Base plate of a small pan-and-tilt camera unit, built on the bench and lowered into a round cup. Datum: the pan axis; y aft, angles from x towards y.

- The cup's rim has an opening of 114 mm. Below it, M3 threads on a 48 mm radius at 45, 135, 225 and 325 degrees hold the plate.
- Bearing housing, from below: 29.8 mm spigot on the axis, 2 mm long; three M3 on a 37 circle at 30, 150 and 270 degrees.
- Stepper motor, from below, at y = 40: 22 mm pilot, four M2.5 on a 23 mm square. It drives a gear on the pan axis.
- Home sensor on top: M3 at radius 35, 210 degrees.
- The sensor's lead must pass down through the plate.
- About 0.5 kg in all; 0.2 N m at most.
- 20 a year.

Gears mesh well only if their centres are right, so motor and bearing housing belong on one flat piece, with both locating holes cut in one setting. Laser-cut 5052 sheet does this without a fixture. At 2 mm it matches the housing's spigot, and it is stiff enough for 0.5 kg and 0.2 N m.

The plate is a disc of 112 mm, which passes the cup's opening with 1 mm all round. It can hardly be smaller: the motor's outer screw holes leave 1.8 mm to the edge.

The housing's hole is 30 mm and the motor's 22.3, which leaves them 0.2 and 0.3 mm of play, so the gears' centres can stand up to 0.25 mm too near or too far apart. Push housing and motor away from each other while their screws are tightened, so that the gears don't bind. The holes for the cup's screws are 4 mm, looser than usual for M3, as they needn't locate anything. Their uneven angles let the plate go in one way only.

A 16 mm hole opposite the motor lets the sensor's lead down. No bends are needed.

The model, in build123d:

```python
"""Head plate."""

import math
from build123d import *

CUT = Mode.SUBTRACT
CLEAR = {2.5: 2.9, 3: 3.4, 4: 4.5, 5: 5.5, 6: 6.6, 8: 9, 10: 11}  # clearance holes, ISO 273 medium
THIN = 2
HEAD_R = 56
HEAD_BOSS_R = 48
ONE_WAY = (45, 135, 225, 325)  # uneven, so that the plate goes in one way only
HOUSING_PILOT = 30
HOUSING_PCD = 37
MODULE = 0.8
GEAR_TEETH = 80
PINION_TEETH = 20
STEPPER_HOLES = 23
STEPPER_PILOT = 22
PAN_MOTOR_Y = MODULE * (GEAR_TEETH + PINION_TEETH) / 2
HOME_R = 26
HOME_TAB = 9
PAN_HOME_ANGLE = 210


def circle_points(diameter, angles):
    return [(diameter / 2 * math.cos(math.radians(a)), diameter / 2 * math.sin(math.radians(a))) for a in angles]


def grid(size, middle=(0, 0)):
    return [(middle[0] + i * size[0] / 2, middle[1] + j * size[1] / 2) for i in (-1, 1) for j in (-1, 1)]


HEAD_HOLES = circle_points(2 * HEAD_BOSS_R, ONE_WAY)
HOUSING_HOLES = circle_points(HOUSING_PCD, (30, 150, 270))
PAN_HOME_SCREW = circle_points(2 * (HOME_R + HOME_TAB), (PAN_HOME_ANGLE,))[0]

with BuildPart() as plate:
    with BuildSketch():
        Circle(HEAD_R)
        Circle(HOUSING_PILOT / 2, mode=CUT)
        with Locations((0, PAN_MOTOR_Y)):
            Circle(STEPPER_PILOT / 2 + 0.15, mode=CUT)
            with Locations(grid((STEPPER_HOLES, STEPPER_HOLES))):
                Circle(CLEAR[2.5] / 2, mode=CUT)
        with Locations(HOUSING_HOLES + [PAN_HOME_SCREW]):
            Circle(CLEAR[3] / 2, mode=CUT)
        with Locations(HEAD_HOLES):
            Circle(CLEAR[3] / 2 + 0.3, mode=CUT)
        with Locations((0, -HEAD_BOSS_R + 8)):  # the home switch's lead goes down here
            Circle(8, mode=CUT)
    extrude(amount=THIN)

result = plate.part
```
